A removable mast carries fog out of the robot. This is the fixed half of its joint, standing on a 3 mm aluminium plate.

Zero is the plate's top, on the mast's axis; mm throughout.
- The plate has an 84.4 hole, and four M4 × 12 screws come up through it at radius 54, 45° either side of front and rear.
- From below, a 75 × 3 PVC fog pipe is cemented in and ends at 0.
- The mast's flange, 97 across with a 69 bore, lands at height 47. A 75 × 3 O-ring seals it.
- A hand nut with an M100 × 2 thread pulls the flange down; its lower edge is at 14.
- Two 3 × 10 pins at radius 45, 30° either side of the rear, set the mast's direction and stand 3.5 proud.
- The lid is lowered over the part with a 123 opening, whose edge carries a 2 mm strip of soft sponge rubber; that leaves 119.

The mast can bring 16 N m of bending. The fog is disinfectant. 200 a year.

Cementing to a PVC pipe calls for PVC, which also resists the fog. All main features are round, so the part is turned from thick tube; at 200 a year a mould would not pay.

A spigot of 84 mm drops 24 mm through the plate. It centres the part and gives the pipe a socket of the same depth. The pipe stops at a shoulder with its own 69 mm bore, so the fog meets no step.

The foot is 120 mm across, which lets the lid pass with its soft strip squeezed by 0.5 mm a side, and 12 mm thick. The screws get 9 mm of thread in it, plenty for about 105 N each (16 N m over two screws, 76 mm apart). Above a 4 mm relief, the M100 thread runs to the face at 47.

The O-ring lies in a step 2.4 mm deep, so its 3 mm cord is squeezed by a fifth. Outside it, two 3.1 mm holes, 6.5 deep, take the glued pins.

The model, in CadQuery:

```python
"""Union base."""

import math
import cadquery as cq


def polar(radius, degrees, centre=(0, 0)):
    """The place at that angle from the front, toward +x."""
    return centre[0] + radius * math.sin(math.radians(degrees)), centre[1] - radius * math.cos(math.radians(degrees))


WALL = 3
FILL_FLOOR_Z = 872
PIPE_D = 75
PIPE_WALL = 3
NUT_R = 60
SOCKET_Z0 = 916
UNION_THREAD = 100
SHEET_T = 3
TOP_Z = FILL_FLOOR_Z - WALL - SHEET_T
UNION_SPIGOT, UNION_BASE_T = (42, 24), 12
KEY_PINS = [polar(45, angle) for angle in (150, 210)]
KEY_SEAT_D = 3.1
KEY_DEEP = 6.5
UNION_SCREWS = [polar(54, angle) for angle in range(45, 360, 90)]


def turned(profile):
    """A profile revolved about z."""
    return cq.Workplane("XZ").polyline(profile).close().revolve(360, (0, 0), (0, 1))


PIPE_R, PIPE_BORE_R = PIPE_D / 2, PIPE_D / 2 - PIPE_WALL
SEAL_DEEP = 2.4
UNION_Z = TOP_Z + SHEET_T
UNION_FACE = SOCKET_Z0 - UNION_Z
UNION_PROFILE = [(PIPE_R + 1.1, -UNION_SPIGOT[1]), (UNION_SPIGOT[0] - 1, -UNION_SPIGOT[1]), (UNION_SPIGOT[0], 1 - UNION_SPIGOT[1]), (UNION_SPIGOT[0], 0), (NUT_R, 0),
                 (NUT_R, UNION_BASE_T),
                 (UNION_THREAD / 2 - 1.5, UNION_BASE_T), (UNION_THREAD / 2 - 1.5, UNION_BASE_T + 4), (UNION_THREAD / 2, UNION_BASE_T + 4),
                 (UNION_THREAD / 2, UNION_FACE - 1.5), (UNION_THREAD / 2 - 1.5, UNION_FACE),
                 (PIPE_R + 3.2, UNION_FACE), (PIPE_R + 3.2, UNION_FACE - SEAL_DEEP), (PIPE_BORE_R, UNION_FACE - SEAL_DEEP), (PIPE_BORE_R, 0), (PIPE_R + 0.1, 0),
                 (PIPE_R + 0.1, 1 - UNION_SPIGOT[1])]

screws = cq.Workplane("XY").pushPoints(UNION_SCREWS).circle(2).extrude(UNION_BASE_T)
key_seat = turned([(0, -KEY_DEEP - 0.3 * KEY_SEAT_D), (KEY_SEAT_D / 2, -KEY_DEEP), (KEY_SEAT_D / 2, 0), (0, 0)])

result = turned(UNION_PROFILE).cut(screws)
for x, y in KEY_PINS:
    result = result.cut(key_seat.translate((x, y, UNION_FACE)))
```
